The front of a humanoid robot's pelvis needs a cover that hides two drives and their frame, 30 a year, for indoor use and light knocks. Measured from the middle of the hip axis (x left, y back, z up), it meets a rear cover at y = 0, 138 mm wide there, from z = -68 to 81; frame plates stand at x = ±70 with two 100 mm drives on the x axis between them; a beam fills y = ±36 from z = 56 to 72, with a round boss of 66 mm rising from it through the top; and a bar below, y = ±20 and z = -60 to -52, has M3 threads from underneath at x = ±24, y = -13.

Thirty curved covers a year don't repay a mould, so this one is sintered in PA12, smoothed and painted. The wall is 2.4 mm.

The shape is a smooth shell 68 mm deep, closed at top and bottom with 6 mm edges. It stops 1 mm short of each frame plate and 0.2 mm short of the seam, so it can be pulled off forwards without touching the frame.

Frame and drives run right across, so the sides are cut to their outline: 104 mm round the drives, with slots for beam and bar. The beam's slots run on to y = -37, 1 mm past its front face. Ended right on that face, they would leave no gap for paint or for the 0.3 mm or so that sintering strays, so the cover could be held forward and its seam opened. A 68 mm opening in the top clears the boss by 1 mm.

Two screws from below hold it, out of sight. Their bosses are 11 mm across and reach up to the bar, and each head clamps a 3 mm floor, so the thin skin isn't pulled in. Narrow trims stand 1.5 mm proud on the front, for looks.

CAD program (FreeCAD, mm):

```python
"""Pelvis front cover."""

import math
import FreeCAD as App
import Part
from FreeCAD import Vector

CLEARANCE = {3: 3.4}
FAR = 400  # a cut that runs right through
LARGE_D = 100  # body
MEDIUM_FLANGE = 59
BRIDGE_Y, BRIDGE_Z = 36, (56, 72)
KEEL_Y, KEEL_Z = 20, (-60, -52)
KEEL_COVER_SCREW = (24, 13)
WALL, SEAM, BOSS_D, BOSS_FLOOR = 2.4, 0.4, 11, 3
PELVIS_ROWS = [(-68, -40, 40, -52, 56, 4), (-44, -63, 63, -66, 82, 5), (0, -69, 69, -68, 94, 6), (55, -69, 69, -68, 98, 6), (81, -69, 69, -67, 96, 6)]
PELVIS_TRIMS = [[(44, 60), (54, 72), (54, 75)], [(30, -60), (46, -40), (36, -34)]]  # along its top and its foot


def both_sides(points):
    """A half outline and its mirror image about the first coordinate's zero."""
    return [*points, *((-u, v) for u, v in points[::-1])]


def holes(spots, d, start, end):
    """Upright cylinders between two levels."""
    low, high = min(start, end), max(start, end)
    return [Part.makeCylinder(d / 2, high - low, Vector(x, y, low)) for x, y in spots]


def spline(points, first_way, last_way):
    """A cubic edge through points at the parameters 0, 1, 2..., with the given end derivatives."""
    last = len(points) - 1
    second = points[0] + first_way * (1 / 3)
    pole = points[-1] - last_way * (1 / 3)
    # each point is a weighted mean of three poles: eliminate forwards, then solve backwards
    steps, d, g = [], second, 0.0
    for i in range(1, last):
        a = 1 / 4 if i == 1 else 1 / 6
        c = 1 / 4 if i == last - 1 else 1 / 6
        b = 1 - a - c
        pivot = b - a * g
        d, g = (points[i] - d * a) * (1 / pivot), c / pivot
        steps.append((d, g))
    poles = [points[-1], pole]
    for d, g in reversed(steps):
        pole = d - pole * g
        poles.append(pole)
    poles += [second, points[0]]
    curve = Part.BSplineCurve()
    curve.buildFromPolesMultsKnots(poles[::-1], [4] + [1] * (last - 1) + [4], [float(k) for k in range(last + 1)], False, 3)
    return curve.toShape()


def section(z, x0, x1, y0, y1, power):
    """A skin's outline at the height z. Its fullness: 2 an ellipse, 3 full, 6 nearly square."""
    x, y, half, edges = (x0 + x1) / 2, (y0 + y1) / 2, (x1 - x0) / 2, []
    for deep in (y1 - y, y0 - y):
        fine = []
        for k in range(401):
            t = k * math.pi / 400
            rise = abs(math.sin(t)) ** (2 / power) if 0 < k < 400 else 0
            fine.append(Vector(x + half * math.copysign(abs(math.cos(t)) ** (2 / power), math.cos(t)), y + deep * rise, z))
        run = [0.0]
        for a, b in zip(fine, fine[1:]):
            run.append(run[-1] + (b - a).Length)
        points, i = [fine[0]], 0
        for k in range(1, 12):
            s = run[-1] * k / 12
            while run[i + 1] <= s:
                i += 1
            points.append(fine[i] + (fine[i + 1] - fine[i]) * ((s - run[i]) / (run[i + 1] - run[i])))
        points.append(fine[-1])
        way = Vector(0, math.copysign(run[-1] / 12, deep), 0)
        edges.append(spline(points, way, way * -1))
    return Part.Wire(edges)


def rounded(row, depth):
    """Rows that close a skin's end over depth, flat with an edge of that radius."""
    z, x0, x1, y0, y1, power = row
    out = []
    for f in (0.12, 0.2, 0.3, 0.4, 0.5, 0.6, 0.7, 0.8, 0.87, 0.93, 0.97, 0.99, 1):
        edge = abs(depth) * (1 - f)
        out.append((z + depth * (1 - math.sqrt(1 - f * f)), x0 + edge, x1 - edge, y0 + edge, y1 - edge, power))
    return out


def even(rows):
    """Rows at even steps, on curves that pass through the given ones and never overshoot them."""
    steps = [math.hypot(b[0] - a[0], max(abs(v - u) for u, v in zip(a[1:5], b[1:5]))) for a, b in zip(rows, rows[1:])]
    rates = [[(v - u) / h for u, v in zip(a, b)] for a, b, h in zip(rows, rows[1:], steps)]
    slopes = [rates[0], *([2 * p * q / (p + q) if p * q > 0 else 0 for p, q in zip(a, b)] for a, b in zip(rates, rates[1:])), rates[-1]]
    out, count = [], min(max(round(sum(steps) / 14), len(rows) + 4), 36)
    for i in range(count):
        s, k = i * sum(steps) / (count - 1), 0
        while k < len(steps) - 1 and s > steps[k]:
            s, k = s - steps[k], k + 1
        t, h = s / steps[k], steps[k]
        out.append([(1 + 2 * t) * (1 - t) ** 2 * a + t * (1 - t) ** 2 * h * p + t * t * (3 - 2 * t) * b + t * t * (t - 1) * h * q
                    for a, b, p, q in zip(rows[k], rows[k + 1], slopes[k], slopes[k + 1])])
    return out


def skin(rows, depth, wall=0.0):
    """A smooth solid lofted up through rows, its ends closed over depth. With wall: the room inside."""
    near = [(rows[max(k - 1, 0)], rows[min(k + 1, len(rows) - 1)]) for k in range(len(rows))]
    rows = [(r[0], *(r[i] + wall * math.hypot(1, (b[i] - a[i]) / (b[0] - a[0])) * (1 if i % 2 else -1) for i in range(1, 5)), r[5])
            for r, (a, b) in zip(rows, near)]
    for way in (1, -1):
        first, *rest = rows[::way]
        first = (first[0] + way * wall, *first[1:])
        rows = (rounded(first, way * max(depth - wall, 1)) + rest)[::way]
    return Part.makeLoft([section(*r) for r in even(rows)], True, False, False, 8)


def raised(proud, points):
    """A panel or band: as much of a skin that stands proud as lies within an outline, seen from the front."""
    corners = [Vector(x, -FAR, z) for x, z in points]
    panel = Part.Face(Part.makePolygon(corners + corners[:1])).extrude(Vector(0, FAR, 0))
    return panel.common(proud)


def make_pelvis_front():
    depth, (x, y) = 6, KEEL_COVER_SCREW
    keel_screws = both_sides([(x, -y)])

    # Cut from the room inside the shell, these leave its screw bosses, from the frame's face out to the skin
    room = skin(PELVIS_ROWS, depth, WALL).cut(holes(keel_screws, BOSS_D, KEEL_Z[0], -FAR))

    shell = skin(PELVIS_ROWS, depth)
    proud = skin(PELVIS_ROWS, depth, -1.5)
    for trim in PELVIS_TRIMS:
        shell = shell.fuse(raised(proud, both_sides(trim)))
    shell = shell.cut(room)

    shell = shell.cut(Part.makeCylinder((LARGE_D + 4) / 2, 2 * FAR, Vector(-FAR, 0, 0), Vector(1, 0, 0)))
    shell = shell.cut(Part.makeBox(2 * FAR, 2 * BRIDGE_Y + 1, BRIDGE_Z[1] + SEAM, Vector(-FAR, -BRIDGE_Y - 1, 0)))  # clears the bridge's front by 1 mm
    shell = shell.cut(Part.makeBox(2 * FAR, 2 * (KEEL_Y + SEAM), -KEEL_Z[0], Vector(-FAR, -KEEL_Y - SEAM, KEEL_Z[0])))
    shell = shell.cut(Part.makeCylinder((MEDIUM_FLANGE + 9) / 2, FAR))

    for hole in holes(keel_screws, CLEARANCE[3], KEEL_Z[0] + 1, KEEL_Z[0] - BOSS_FLOOR):
        shell = shell.cut(hole)
    for hole in holes(keel_screws, 6.8, KEEL_Z[0] - BOSS_FLOOR, -FAR):
        shell = shell.cut(hole)

    half = Part.makeBox(2 * FAR, FAR - SEAM / 2, 2 * FAR, Vector(-FAR, -FAR, -FAR))
    return shell.common(half).removeSplitter()


result = make_pelvis_front()
Part.show(result)
```
